This rail ties the two rear posts of a bedside chest together, at four levels. The posts' inner faces are 354 mm apart, and each post is 18 mm wide and 25 mm deep. The rail's rear face lies flush with the posts' rear faces, and a 6 mm back panel is fixed along it.

Taking the rail's underside as zero, its top must be at 18 mm. Drawer runners end there, and the drawers' sides pass over it as they close.

The highest of the four also holds the chest to the wall. A bracket's 4 mm screw enters it from behind at mid-length, goes 12 mm deep and pulls with up to 100 N. Indoor use, hidden behind the drawers. Yearly need: 20,000.

Posts and runners settle the length of 354 mm and the height of 18 mm. What remains is the depth, and the bracket's screw decides it: 16 mm leaves 4 mm of wood beyond a 12 mm deep screw.

A pull of 100 N at mid-span gives 100 x 354 / 4 = 8,850 Nmm. Even with a 4 mm hole right through, the section has about 600 mm³, so the stress is 15 MPa, which sound pine bears.

The rail is planed pine strip with 1 mm eased edges, sawn to length and bored in the ends. One 8 x 30 mm dowel at each end is enough, as the back panel keeps the rail from turning. The dowel goes 12 mm into the 18 mm post and 18 mm into the rail. The rail's hole is 20 mm deep, to leave room for glue.

The part in OpenSCAD (millimetres):

```openscad
// Cross rail.

$fn = 96;

WIDTH = 390;
POST_W = 18;
RAIL_H = 18;
RAIL_R = 1;
RAIL_D = 16;  // rear cross rails and runners come from one strip
OPENING = WIDTH - 2 * POST_W;
DOWEL_L = 30;
DOWEL_ROOM = 2;
CROSS_DOWEL = 8;  // diameter
CROSS_SEAT = 12;  // depth in the post
CROSS_BORE = DOWEL_L - CROSS_SEAT + DOWEL_ROOM;
EPS = 0.01;

// Planed stock along x with eased edges, centred on the origin.
module strip(length, width, height, radius = RAIL_R) {
    rotate([90, 0, 90])
        linear_extrude(height = length, center = true)
            offset(r = radius)
                square([width - 2 * radius, height - 2 * radius], center = true);
}

difference() {
    strip(OPENING, RAIL_D, RAIL_H);
    for (end = [0, 1])
        mirror([end, 0, 0])
            translate([OPENING / 2 - CROSS_BORE, 0, 0])
                rotate([0, 90, 0])
                    cylinder(d = CROSS_DOWEL, h = CROSS_BORE + EPS);
}
```
